The hip's pitch motor sits inside an aluminium block, and the thigh swings round it. On the inner side the thigh's bearing needs a journal, but the motor has to pass through the same place. Please design that journal.

Zero is the block's face. Into the block goes an 80 mm bore, 19 mm deep, which then narrows to 72 mm. Outward, the bearing (80 × 100 × 10 mm) lies from 12 to 22 mm. A fixed retaining ring with an 82 mm bore follows, up to 25 mm. The bearing's inner ring is 86.4 mm over its outside, and the outer ring begins at 87 mm.

The motor is 70 mm in diameter and must come out with the journal in place. Radial load at the bearing is up to 2.2 kN, with the machine on one leg. The journal must stay tight in the block, yet be removable with a workshop puller. Two a year.

Motor and bearing settle the wall: a 72 mm bore lets the 70 mm motor through with 1 mm all round, and the 80 mm journal leaves 4 mm of metal. That is ample. 2,200 N acting 17 mm from the block gives 37 N m, or about 2 MPa in the tube.

It is held by a press fit, because a 4 mm wall has no room for screws. The inner end is 80.07 mm across and reaches 15.5 mm into the block. The bore is 19 mm deep, so 3.5 mm stay open behind the end, where a puller's jaws can hook once the motor is out.

An 85 mm collar, 12 mm long, stops against the block and gives the bearing its shoulder. It stays clear of the outer ring. The journal runs on to 25 mm, through the retaining ring.

I turn it from 7075-T6 tube, and mask the seats when it is anodised.

CAD program (FreeCAD, mm):

```python
"""Hip sleeve."""

import FreeCAD as App
import Part
from FreeCAD import Vector

PRESS = 0.07
LEAD_IN = 0.5
HIP_SLEEVE = dict(bearing=(80, 100, 10), reach=22, collar=85, bore=72, seat=16)
RING_T = 3


def turned(*corners):
    """A revolve about z of the corners (diameter, z) or (diameter, z, chamfer)."""
    points, profile = [Vector(c[0] / 2, 0, c[1]) for c in corners], []
    for k, (p, c) in enumerate(zip(points, corners)):
        if len(c) > 2:
            for q in (points[k - 1], points[(k + 1) % len(points)]):
                profile.append(p + (q - p).normalize() * c[2])
        else:
            profile.append(p)
    face = Part.Face(Part.makePolygon(profile + profile[:1]))
    return face.revolve(Vector(0, 0, 0), Vector(0, 0, 1), 360)


def motor_sleeve(bearing, reach, collar, bore, seat):
    """A hollow journal round a motor, pressed into the motor's block; with the motor out, a puller hooks behind its end and draws it with its bearing."""
    top, shoulder, d = reach + RING_T, reach - bearing[2], bearing[0]
    return turned(
        (bore, 0.5 - seat, 0.3),
        (d + PRESS, 0.5 - seat, 1),
        (d + PRESS, 0),
        (collar, 0),
        (collar, shoulder),
        (d, shoulder),
        (d, top, LEAD_IN),
        (bore, top, LEAD_IN),
    )


result = motor_sleeve(**HIP_SLEEVE)
Part.show(result)
```
